- Closes the service opening in a robot's turret, over its plugs and one motor. Fitters take it off a few times a year.
- The opening is 204 × 116 mm, in a milled face that slopes at 45°.
- Eight M5 threads, centred on the opening, at the corners of two rectangles: 222 × 136 and 74 × 136 mm.
- The flat face is about 240 mm long and 170 mm wide.
- A rubber gasket, 1 mm thick, lies between and is to be squeezed by about 15%.
- The plugs carry 200 V motor power, so a metal cover must be earthed: one screw has a serrated washer, 10 mm across, under its head, which bites through paint.
- Dust and coolant drips; now and then a hand leans on it.
- 200 a year.

This is a flat lid on a flat face, so it stays a flat sheet. At 200 a year the laser cuts outline and holes in one go, and no press tool is needed. Aluminium 5052 resists coolant, and the lid is light to hold on a slope while the screws go in. It is tumbled to take off the sharp edges, then painted.

The plate measures 238 × 156 mm. It overlaps the opening by 17 mm at the ends and 20 mm at the sides, which gives the gasket a broad land, and it stays inside the milled face. The thickness is drawn as 3.04 mm, which is a gauge of steel sheet; 5052 is stocked at 3 mm and 3.18 mm, and either keeps the gasket pressed between screws 74 mm apart on the long sides. Across the ends, screws at the corners alone would stand 136 mm apart, and there the sheet is too weak: rubber squeezed by 15% pushes back with about 0.5 N/mm², or 8.5 N on each millimetre of the 17 mm land, which would bow even a strip 60 mm wide by about 0.8 mm, against a squeeze of 0.15 mm. The gasket would be all but loose midway, and coolant could reach the plugs. So the cover has ten holes: one for each of the eight threads, and one more midway along each end, 111 mm from the centre. Over the 68 mm that are left between screws, the same strip bows by only 0.05 mm, or 0.1 mm if it can tilt at the corner screws, and the gasket stays pressed. The turret's designer is asked for two more M5 threads at these places, and the gasket's designer for two more 5.5 mm holes. Holes of 5.5 mm suit the M5 screws and forgive small errors in the threads' places. The corners are rounded to 10 mm.

The model, in FreeCAD:

```python
"""Turret cover."""

import FreeCAD as App
import Part
from FreeCAD import Vector

CLEAR = {3: 3.4, 4: 4.5, 5: 5.5, 6: 6.6, 8: 9, 10: 11, 16: 18}  # ISO 273, medium, which for M16 gives 17.5


def grid(length, width, u=0, v=0):
    return [(u + a * length / 2, v + b * width / 2) for a, b in ((1, 1), (-1, 1), (-1, -1), (1, -1))]


SHEET_T = 3.04
HOOD_COVER = (238, 156)
HOOD_SCREWS_AT = grid(222, 136) + grid(74, 136) + [(111, 0), (-111, 0)]  # the last two press the gasket midway along the ends


def plate(length, width, corner, thickness, *holes):
    """A rounded plate with round holes, each (places, diameter)."""
    body = Part.makeBox(length, width, thickness, Vector(-length / 2, -width / 2, 0))
    upright = [e for e in body.Edges if abs(e.CenterOfMass.z - thickness / 2) < 1e-6]
    body = body.makeFillet(corner, upright)
    drills = [Part.makeCylinder(d / 2, thickness + 2, Vector(x, y, -1)) for at, d in holes for x, y in at]
    return body.cut(drills)


result = plate(*HOOD_COVER, 10, SHEET_T, (HOOD_SCREWS_AT, CLEAR[5]))
Part.show(result)
```
